- Uprights for an indoor delivery robot, six in each: four between two decks, and two on the upper deck that carry the head. One part for both places saves stock.
- Datum: the post's foot; y runs fore and aft.
- Lower place: the decks' faces are 350 mm apart. Each is 3 mm sheet with one M5 × 12 screw on the post's axis.
- Cross rails bolt on with M4 screws along y, at 83 and 313 mm up in front and at 130 and 266 mm at the rear. A bracket joins the front posts at 195 mm.
- Upper place: one M5 screw from below; the head plate bolts on along y at 266 and 336 mm.
- Worst load: a hand pushes the head with 50 N, 410 mm above the foot, shared by two posts.
- Cables are tied along the posts. 18,000 a year.

A standard 20 × 20 mm aluminium profile with 6 mm slots arrives with its section finished. It only needs sawing to 350 mm, tapping and drilling. At 18,000 a year, one length for both places means one saw stop and one jig.

The profile's 4.2 mm core is the tapping size for M5, so both ends are threaded 12 mm deep without drilling. The deck's screw engages 9 mm of that. In the upper place the push gives each post 50 × 410 / 2 = 10,250 N mm. Over the 10 mm from axis to edge the end screw sees about 1,000 N, which an M5 holds easily.

Six 4.2 mm holes run through along y, at 83, 130, 195, 266, 313 and 336 mm. The hole at 266 mm serves both a rail and the head. I drill them rather than use sliding slot nuts: a close hole sets the height of rails and head by itself, and nothing can slip.

CAD program (CadQuery, mm):

```python
"""Post."""

import cadquery as cq

CASTOR_H = 90
PLATE_T = 8
PLATE_Z = CASTOR_H
PLATE_TOP = PLATE_Z + PLATE_T
PILLAR_L = 106
SHEET = 3
DECK_Z = PLATE_TOP + PILLAR_L
DECK_TOP = DECK_Z + SHEET
POST, POST_L, POST_CORE, POST_LIP = 20, 350, 4.2, 1.6  # 20 x 20 profile with slot 6
POST_SLOT = [(3.1, POST / 2), (3.1, POST / 2 - POST_LIP), (5.5, POST / 2 - POST_LIP), (5.5, 6.7), (2.8, 4)]
END_THREAD = 12
BIN_DECK_Z = DECK_TOP + POST_L
BIN_DECK_TOP = BIN_DECK_Z + SHEET
RAILS = {"Lower": ((290, 337), 176), "Upper": ((520, 473), 158)}  # heights above the robot's floor, front and rear; the last figure of each is not used here
CLOSE_HOLE = 4.2  # M4 screws through drilled posts set the height of rails and head
FRONT_BRACKET_FOOT_Z = 402
HEAD_SCREW_Z = (826, 896)
POST_HOLES = sorted({z - DECK_TOP for heights, _ in RAILS.values() for z in (*heights, FRONT_BRACKET_FOOT_Z)} | {z - BIN_DECK_TOP for z in HEAD_SCREW_Z})
BACK = (0, 1, 0)


def post_outline():
    side = [(POST / 2, POST / 2 - 1), (POST / 2 - 1, POST / 2), *POST_SLOT, *[(-x, y) for x, y in POST_SLOT[::-1]]]
    return side + [(-y, x) for x, y in side] + [(-x, -y) for x, y in side] + [(y, -x) for x, y in side]


post = (
    cq.Workplane("XY")
    .circle(POST_CORE / 2)
    .polyline(post_outline())
    .close()
    .extrude(POST_L)
    .faces(">Z")
    .workplane()
    .hole(5, END_THREAD)
    .faces("<Z")
    .workplane()
    .hole(5, END_THREAD)
)

cross_holes = (
    cq.Workplane(cq.Plane(origin=(0, 0, 0), xDir=(-1, 0, 0), normal=BACK))
    .pushPoints([(0, z) for z in POST_HOLES])
    .circle(CLOSE_HOLE / 2)
    .extrude(POST, both=True)
)

result = post.cut(cross_holes)
```
